This is the base of a 58 kg indoor delivery robot, 300 a year; from the body's axis, front at -y, its underside lies 82 mm above the floor. It carries four 10 mm wheel guide posts at (±92, ±44), pillars with 8.8 mm spigots at (±110, ±90), casters at (±60, ±124) on 44 mm squares of M5, rollers at (0, ±163) on 30 × 34 of M4, bumper guides with 6 mm dowels at y -133 and M4 at y -115 (x ±39, ±65), and battery brackets with M4 at (±18, ±94). A rear panel at y 160 (M4, x ±60) and a rear skirt of 196 mm inside radius (M3, 120° and 148° from the front) screw to its rim, while wheels beyond x ±113 (y ±76), their carriers beyond ±66 (y ±25), rising motor leads and the bumper's blocks, which come in to radius 165, need room; one wheel may bear all 569 N, 48 mm outside its posts.

Everything is located from this piece, so it stays one flat plate: laser-cut S235, 10 mm thick, drilled, reamed for posts and dowels, tapped and powder-coated, its holes masked, with no bend to add error.

The posts settle the thickness. One wheel under the whole robot gives 569 × 0.048/2 = 13.7 N m a post. If the pressed foot took all of it, the bearing pressure would peak at 6 × 13,700/(10 × 10²) = 82 MPa; at 5 mm it would be 329 MPa, above the steel's yield. The post holes are 9.97 mm for a press fit.

The 10 mm edge also takes the threads for panel and skirt, so neither needs a bracket. Four lugs reach out to the skirt's wall, and two tongues carry the rollers.

Stepped notches clear wheels and carriers, a pocket each side lets the motor lead rise, and an 18 mm hole passes it upward. Flats at 155 and 160 mm leave the bumper's blocks their stroke.

The part in build123d (millimetres):

```python
"""Chassis plate."""

import math
from build123d import *

WALL = 3
BUMPER_R = 199
CHASSIS_Z, CHASSIS_T, CHASSIS_R, CHASSIS_BACK = 82, 10, 176, 160
CHASSIS_TOP = CHASSIS_Z + CHASSIS_T
CHASSIS_FRONT, CHASSIS_CORNER, CHASSIS_TIP_R = 155, 160, 6  # flats that leave the bumper's blocks their stroke
TAB_W = 14
BACK_TAB = 180
LUG_ANGLES, LUG_W = (-148, -120, 120, 148), 22
LUG_TAP = (3, 9, 11)
PANEL_TAP = (4, 10, 13)
PILLAR_SEAT = 9
PITCH = {3: 0.5, 4: 0.7, 5: 0.8, 6: 1}


def square(x, y, cx=0, cy=0):
    return [(cx + i * x, cy + j * y) for i in (1, -1) for j in (-1, 1)]


BASE_PILLARS = square(110, 90)
BUMPER_BLOCKS = (-55, -14, 14, 55)
WHEEL_NOTCH, LEG_NOTCH = (113, 76), (66, 25)
LEAD_NOTCH, LEAD_NOTCH_AT = (34, 58), (53, 17)  # a hub motor's lead rises into it with the wheel
MOTOR_WAYS, MOTOR_WAY_D = [(88, 76), (-88, 76)], 18
CARRIER_X = 92
POST_Y, POST_D, POST_GRIP = 44, 10, 0.03
POST_SEAT = POST_D - POST_GRIP
POSTS = square(CARRIER_X, POST_Y)
CASTERS, CASTER_HOLES = square(60, 124), square(22, 22)
ROLLER_Y = 163
ROLLER_HOLES = square(15, 17)
TONGUE = (44, 44)
BUMP = 8
NOTCH_Y = -155
GUIDE_X = 52
GUIDE_HOLES, GUIDE_DOWELS = [(-13, 32), (13, 32)], [(-13, 14), (13, 14)]
DOWEL_D = 6
DOWEL_FIT = 0.03
DOWEL_SEAT = DOWEL_D - DOWEL_FIT
BATTERY = (126, 160, 66)
BRACKET_HOLES = square(18, BATTERY[1] / 2 + 14)
PANEL_EDGE_XS = (-60, 60)
HIGH = (Align.CENTER, Align.CENTER, Align.MAX)


def tan(a):
    return math.tan(math.radians(a))


def radial(r, angle, z):
    """A place on a round wall, its z pointing outward and its y up."""
    return Rot(0, 0, angle) * Pos(0, -r, z) * Rot(90, 0, 0)


def around(r, angle, z=0):
    """An upright place at that radius, its -y pointing outward."""
    return Rot(0, 0, angle) * Pos(0, -r, z)


def moved(place, points):
    return [tuple((place * Pos(*p)).position)[:2] for p in points]


def drill(d, points):
    """Round holes in the sketch in hand."""
    with Locations(*points):
        Circle(d / 2, mode=Mode.SUBTRACT)


def bore(d, depth, places, tip=False):
    """Holes that run along -z of each place, in the part in hand; tip: they end in the drill's point."""
    with Locations(*places):
        Cylinder(d / 2, depth, align=HIGH, mode=Mode.SUBTRACT)
    if tip:
        with Locations(*[p * Pos(0, 0, -depth) for p in places]):
            Cone(0, d / 2, d / 2 / tan(59), align=HIGH, mode=Mode.SUBTRACT)


def tapped(d, thread, depth, places):
    bore(d, thread, places)
    bore(d - PITCH[d], depth, places, tip=True)


LUG_SCREWS = [radial(BUMPER_R, a, CHASSIS_Z + CHASSIS_T / 2) for a in LUG_ANGLES]


def tab_r(inside):
    """Where the corners of a lug's flat end, TAB_W wide, touch a cover of that inside radius."""
    return round(math.sqrt(inside**2 - (TAB_W / 2) ** 2) - 0.01, 2)


SIDES = (Rot(0, 0, 0), Rot(0, 0, 180))
ROLLERS = [side * Pos(0, -ROLLER_Y, 0) for side in SIDES]
GUIDES = [Pos(x, NOTCH_Y + BUMP, CHASSIS_TOP) for x in (GUIDE_X, -GUIDE_X)]
LUG_HOLES = [p * Pos(0, 0, tab_r(BUMPER_R - WALL) - BUMPER_R) for p in LUG_SCREWS]
PANEL_EDGE = [Pos(x, CHASSIS_BACK, CHASSIS_Z + CHASSIS_T / 2) * Rot(-90, 0, 0) for x in PANEL_EDGE_XS]

with BuildPart() as part:
    with BuildSketch(Plane.XY.offset(CHASSIS_Z)) as plan:
        Circle(CHASSIS_R)
        with Locations(around(CHASSIS_BACK, BACK_TAB), around(CHASSIS_FRONT, 0), around(CHASSIS_CORNER, BUMPER_BLOCKS[0]), around(CHASSIS_CORNER, BUMPER_BLOCKS[-1])):
            Rectangle(2 * CHASSIS_R, 30, align=(Align.CENTER, Align.MAX), mode=Mode.SUBTRACT)
        with Locations(*[around(tab_r(BUMPER_R - WALL), a) for a in LUG_ANGLES]):
            with Locations((0, 15)):
                RectangleRounded(LUG_W, 30, (LUG_W - TAB_W) / 2)
        with Locations(*ROLLERS):
            RectangleRounded(*TONGUE, 6)
        for x, y in (WHEEL_NOTCH, LEG_NOTCH):
            with Locations((x + 60, 0), (-x - 60, 0)):
                RectangleRounded(120, 2 * y, 5 if x == WHEEL_NOTCH[0] else 3, mode=Mode.SUBTRACT)
        with Locations(*[(side * LEAD_NOTCH_AT[0], LEAD_NOTCH_AT[1]) for side in (1, -1)]):
            RectangleRounded(*LEAD_NOTCH, 4, mode=Mode.SUBTRACT)
        fillet([plan.vertices().sort_by_distance((side * CHASSIS_R, -WHEEL_NOTCH[1], 0))[0] for side in (1, -1)], CHASSIS_TIP_R)
        drill(MOTOR_WAY_D, MOTOR_WAYS)
        drill(PILLAR_SEAT, BASE_PILLARS)
        drill(POST_SEAT, POSTS)
        drill(DOWEL_SEAT, [xy for g in GUIDES for xy in moved(g, GUIDE_DOWELS)])
        drill(5, [(x + u, y + v) for x, y in CASTERS for u, v in CASTER_HOLES])
        drill(4, BRACKET_HOLES + [xy for g in GUIDES for xy in moved(g, GUIDE_HOLES)] + [xy for r in ROLLERS for xy in moved(r, ROLLER_HOLES)])
    extrude(amount=CHASSIS_T)
    tapped(*LUG_TAP, LUG_HOLES)
    tapped(*PANEL_TAP, PANEL_EDGE)

result = part.part
```
